- Connects a small linear actuator's rod to the thumb link that it bends.
- Rod: 4.5 mm in diameter, with an M3 x 0.5 thread 3 mm deep in its end.
- Link: a fork with a 5.4 mm gap and a hardened 3 mm pin across it. The pin's axis lies 7.4 mm beyond the rod's end and square to the rod.
- That distance is set at assembly, in steps of 0.25 mm or finer, with the pin's direction kept.
- Load: 150 N along the rod, both ways. The fork swings about 45 degrees round the pin under load.
- There is no room for a separate bearing. Greased, indoors.
- Quantity: 1,000 a year.

With no room for a bush, the eye must be its own bearing, so it is phosphor bronze on the hardened pin. A plain round bar of 5.2 mm fits the 5.4 mm fork, which makes the part a turning job with one cross hole.

The bore is 3.03 mm for a greased running fit. At the edges of the pin the bar is still 4.2 mm long, so the pressure is about 150 / (3 x 4.2) = 12 MPa. In a pull, the weakest section is the stud's 2.3 mm relief, whose 4.2 mm² carry 36 MPa.

The M3 stud enters the rod by 2.75 mm. The shoulder stands 1.25 mm clear of the rod's end, so the eye can be screwed in or out. Half a turn brings the bore back into line and moves it 0.25 mm, the step asked for; threadlocker then holds it. The nose ends 2.7 mm past the pin's axis and is chamfered to swing in the fork.

The part in OpenSCAD (millimetres):

```openscad
// Bend eye.

$fn = 96;

PIN = 3;
RUN = 0.03;
TONGUE = 5.2;
ROD_THREAD_D = 3;
// a connector is set in its rod by half turns and locked
STUD = 4;
STUD_IN = 2.75;
RELIEF = 1.1;
BEND_REACH = 7.4;
EYE_NOSE = 2.7;

eps = 0.1;

// Radius and Z of a connector's M3 stud, up to its shoulder; the rod's end lies reach behind the eye.
function rod_stud(reach) =
    let (end = -reach - STUD_IN, r = ROD_THREAD_D / 2)
    [
        [0, end],
        [r - 0.35, end],
        [r, end + 0.35],
        [r, end + STUD - RELIEF],
        [r - 0.35, end + STUD - RELIEF],
        [r - 0.35, end + STUD]
    ];

module eye(reach, pin) {
    r = TONGUE / 2;
    stud = rod_stud(reach);
    shoulder = stud[len(stud) - 1][1];

    difference() {
        rotate_extrude()
            polygon(concat(stud, [
                [r - 0.3, shoulder],
                [r, shoulder + 0.3],
                [r, EYE_NOSE - 1.4],
                [r - 1.4, EYE_NOSE],
                [0, EYE_NOSE]
            ]));

        rotate([90, 0, 90])
            cylinder(h = TONGUE + 2 * eps, d = pin + RUN, center = true);
    }
}

eye(BEND_REACH, PIN);
```
